Twenty-one M8 cap screws hold a robot's cast aluminium arm to its shoulder reducer. The part lies under their heads and protects the casting.

- Screw places, from the joint's axis: at 47 mm radius, 9° and 27° to each side of 90°, 210° and 330°; at 33 mm radius, on those three angles and 26° to each side.
- Heads are 13 mm across. Each screw is tightened to about 25 kN.
- The casting yields at about 165 MPa. Its milled floor is 109 mm in diameter.
- A grease plug, M10 x 1, sits flush in the floor's centre and must stay within reach of its key.
- The screws are 40 mm long. They pass 22 mm of casting and need at least 12 mm of thread beyond it.
- Splashed water can reach the place.
- Quantity: 600 a year.

A head alone bears on π/4 × (13² − 9²) = 69 mm², which is 360 MPa: the aluminium would yield. Loose washers don't help, because the screws stand only 14 mm apart.

One common ring joins the areas. At 3 mm thick it spreads each head's force by about 3 mm all round. In the tightest places that leaves about 145 mm² a screw, or 170 MPa. That is at the casting's yield, so the preload needs a check after run-in. The screws keep 40 − 22 − 3 = 15 mm of thread.

The outside is 108 mm: the outer heads reach 107, and the floor is 109. The bore is 50 mm: the inner heads begin at 53, and the grease plug stays open to its key. Holes are 9 mm, the normal clearance for M8.

C45 is harder than mild sheet under the heads. The ring is flat, so it is laser-cut, then tumbled and zinc-plated against the wet.

The model, in build123d:

```python
"""J2 pressure ring."""

import math
from typing import NamedTuple
from build123d import *

CLEAR = {2.5: 2.9, 3: 3.4, 4: 4.5, 5: 5.5, 6: 6.6, 8: 9, 10: 11}  # ISO 273 clearance holes


def polar(radius, angle):
    return radius * math.cos(math.radians(angle)), radius * math.sin(math.radians(angle))


class Motor(NamedTuple):
    frame: float
    length: float
    flange: float
    pilot: float
    circle: float
    screw: float
    shaft: float
    reach: float
    shoulder: float
    key: tuple  # width and height, length, depth in the shaft
    cap: tuple  # encoder cap: diameter, height
    box: tuple = ()  # terminal box: height, width, from, to


MOTOR_2000 = Motor(130, 180, 12, 110, 145, 8, 22, 57, 10, (6, 32, 3.5), (70, 38), (33, 50, 60, 133))
MOTOR_750 = Motor(80, 122, 8, 70, 90, 6, 19, 35, 5, (6, 22, 3.5), (62, 24))


class Cycloid(NamedTuple):
    d: float
    flange: float
    circle: float
    screw: float
    pilot: float
    pilot_length: float
    rear: float
    rear_length: float
    output: float
    bolts: list
    bolt: float
    dowel: tuple
    gear: float
    motor: Motor
    motor_at: float


J2_BOLTS = [polar(r, a + step * k) for a in (90, 210, 330) for r, step, row in ((47, 18, (-1.5, -0.5, 0.5, 1.5)), (33, 26, (-1, 0, 1))) for k in row]
J3_BOLTS = [polar(31, a + 21 * k) for a in (30, 150, 270) for k in range(-2, 3)]
RV42 = Cycloid(159, 14, 148, 6, 136, 8, 120, 24, 118, J2_BOLTS, 8, (0, -42), 34, MOTOR_2000, -34)
RV25 = Cycloid(133, 10, 123, 5, 113, 8, 104, 20, 94, J3_BOLTS, 6, (0, 31), 30, MOTOR_750, -38)
PRESSURE_T, PRESSURE_RINGS = 3, {RV42.d: (50, 108), RV25.d: (43, 73)}  # a steel ring spreads the output screws' load on the arm
unit = RV42

bore, d = PRESSURE_RINGS[unit.d]
with BuildPart() as plate:
    with BuildSketch():
        Circle(d / 2)
        Circle(bore / 2, mode=Mode.SUBTRACT)
        with Locations(unit.bolts):
            Circle(CLEAR[unit.bolt] / 2, mode=Mode.SUBTRACT)
    extrude(amount=PRESSURE_T)

result = plate.part
```
